Close the underside of a servo case, over its control board, against dust and splashes. The datum is the centre of the seam, with z up.

The aluminium case above is 65.8 × 30 mm with R3 corners and 1.8 mm walls. A rubber ring lies in its rim, centred 0.9 mm from the outside. Four 2.2 mm screws come from below at (±29.9, ±12). Their heads are 4.2 × 1.8 mm, must bear at z −7.8, and each has a 2.2 × 0.6 mm O-ring. They may not stand proud of the base.

The board is 57.6 × 24 mm with its underside at z −4.6, and carries components and 1.6 mm screw heads below. Its corners are notched to a radius of 3.2 mm round the axes of the four case screws. A rubber lead boot, with a neck of 6.3 × 4.1 mm, leaves through the middle of the −x end wall at the seam and needs 0.5 mm of squeeze each way.

Stay within 13.5 mm below the seam. We build 20,000 a year.

A shallow tray with no undercuts suits a straight-pull mould, in PA6-GF30.

The screw heads set the depth. Bearing at z −7.8 and 1.8 mm high, they end at −9.6, so I put the base there. Each corner has a relief 2.5 mm deep with a low boss in it. The head sits on the boss, level with the base, over a 3.15 mm seat for its O-ring.

The floor is 2 mm thick, which leaves 3 mm under the board for components. Corner ledges stop 0.3 mm short of the board, so they catch it in a knock but don't load it in normal use.

The walls are 2.75 mm thick. Their flat rim covers the rubber ring, and inside it a 1.5 mm lip enters the case with 0.1 mm of play a side. The lip stops 8 mm from the corners to clear the screws. The boot's notch is 5.8 mm wide and 3.6 mm deep, which gives the squeeze asked for.

CAD program (build123d, mm):

```python
"""Bottom cover. The origin is the middle of its base, with z up, so the seam lies at z 9.6."""

import math
from build123d import *

CASE_L, CASE_W, CORNER_R = 65.8, 30, 3
LOW_SEAM = 9.6
DRAFT = 0.6
BOSS_DRAFT = 1
LEAD_IN, INSIDE_R = 0.3, 0.6
CORNER_SCREWS = [(sx * (CASE_L / 2 - CORNER_R), sy * (CASE_W / 2 - CORNER_R)) for sx in (-1, 1) for sy in (-1, 1)]
SCREW_CLEAR_D = 2.4
EDGE_R = 0.4
SCREW_BOSS_D = 5.5
CASE_WALL = 1.8
BOTTOM_EDGE_R, RELIEF, RELIEF_H, RELIEF_R, RELIEF_SLANT = 1.4, 5.8, 2.5, 2.3, 10
CORNER_SEAT_D, CORNER_SEAT_Z = 4.4, 1.8  # the heads stand on low bosses, level with the base
FLOOR, BOTTOM_WALL, LEDGE = 2, 2.75, 7.5
LIP_PLAY, LIP_H, LIP_END = 0.1, 1.5, 8  # a side in the middle case; its height; from the corners
SCREW_RING_SEAT = (3.15, 0.8)  # diameter, depth
BOOT_H = 3.6
BOOT_NECK_W = 5.8
END_FLOAT = 0.3
BOARD_Z = 5
UP = (Align.CENTER, Align.CENTER, Align.MIN)


def slope(degrees):
    return math.tan(math.radians(degrees))


def across(x, z):
    return Plane((x, 0, z), x_dir=(0, 1, 0), z_dir=(1, 0, 0))


def case_outline(inset=0, z=0):
    with BuildSketch(Plane.XY.offset(z)) as outline:
        RectangleRounded(CASE_L - 2 * inset, CASE_W - 2 * inset, max(CORNER_R - inset, INSIDE_R))
    return outline.sketch


def drafted(at, d, z, root_z, draft=BOSS_DRAFT):
    """A boss or cored hole that is d across at z and widens toward root_z."""
    grown = d / 2 + abs(root_z - z) * slope(draft)
    radii = (d / 2, grown) if root_z > z else (grown, d / 2)
    return Solid.make_cone(*radii, abs(root_z - z), Plane((*at, min(z, root_z))))


def board_room():
    """The hollow of the bottom cover, with corner ledges that stop the board in a knock"""
    with BuildPart() as room:
        extrude(case_outline(BOTTOM_WALL, LOW_SEAM + LIP_H), amount=FLOOR - LOW_SEAM - LIP_H, taper=DRAFT)
        fillet(room.edges().group_by(Axis.Z)[0], INSIDE_R)
        with BuildSketch(Plane.XY.offset(FLOOR)):
            with GridLocations(CASE_L, CASE_W, 2, 2):
                RectangleRounded(2 * LEDGE, 2 * LEDGE, RELIEF_R + LEDGE - RELIEF)
        extrude(amount=BOARD_Z - END_FLOAT - FLOOR, mode=Mode.SUBTRACT)
        for at in CORNER_SCREWS:
            add(drafted(at, SCREW_BOSS_D, LOW_SEAM, FLOOR, DRAFT), mode=Mode.SUBTRACT)
    return room.part


with BuildPart() as cover:
    extrude(case_outline(z=LOW_SEAM), amount=-LOW_SEAM, taper=DRAFT)
    fillet(cover.edges().group_by(Axis.Z)[0], BOTTOM_EDGE_R)
    # Reliefs for the screw heads
    with BuildSketch():
        with GridLocations(CASE_L, CASE_W, 2, 2):
            RectangleRounded(2 * RELIEF, 2 * RELIEF, RELIEF_R)
    extrude(amount=RELIEF_H, taper=RELIEF_SLANT, mode=Mode.SUBTRACT)
    fillet(cover.edges(Select.NEW).filter_by(lambda e: e.center().Z < RELIEF_H / 2), EDGE_R)
    # The lip that enters the middle case stops short of the corner screws
    with BuildSketch(Plane.XY.offset(LOW_SEAM)):
        add(case_outline(CASE_WALL + LIP_PLAY))
        with GridLocations(CASE_L, CASE_W, 2, 2):
            Rectangle(2 * LIP_END, 2 * LIP_END, mode=Mode.SUBTRACT)
    extrude(amount=LIP_H)
    chamfer(cover.edges().group_by(Axis.Z)[-1], LEAD_IN)
    add(board_room(), mode=Mode.SUBTRACT)
    # Notch for the lead boot
    with BuildSketch(across(-CASE_L / 2, LOW_SEAM - BOOT_H)):
        half, flare = BOOT_NECK_W / 2, (BOOT_H + LIP_H) * slope(DRAFT)
        Polygon((-half, 0), (half, 0), (half + flare, BOOT_H + LIP_H), (-half - flare, BOOT_H + LIP_H), align=None)
    extrude(amount=2 * BOTTOM_WALL, mode=Mode.SUBTRACT)
    # Bosses under the screws' heads, with the seats of their rings; screw holes
    with Locations(*[(*at, CORNER_SEAT_Z) for at in CORNER_SCREWS]):
        Cylinder(CORNER_SEAT_D / 2, RELIEF_H - CORNER_SEAT_Z, align=UP)
        Cylinder(SCREW_RING_SEAT[0] / 2, SCREW_RING_SEAT[1], align=UP, mode=Mode.SUBTRACT)
    for at in CORNER_SCREWS:
        add(drafted(at, SCREW_CLEAR_D, LOW_SEAM, CORNER_SEAT_Z, DRAFT), mode=Mode.SUBTRACT)

result = cover.part
```
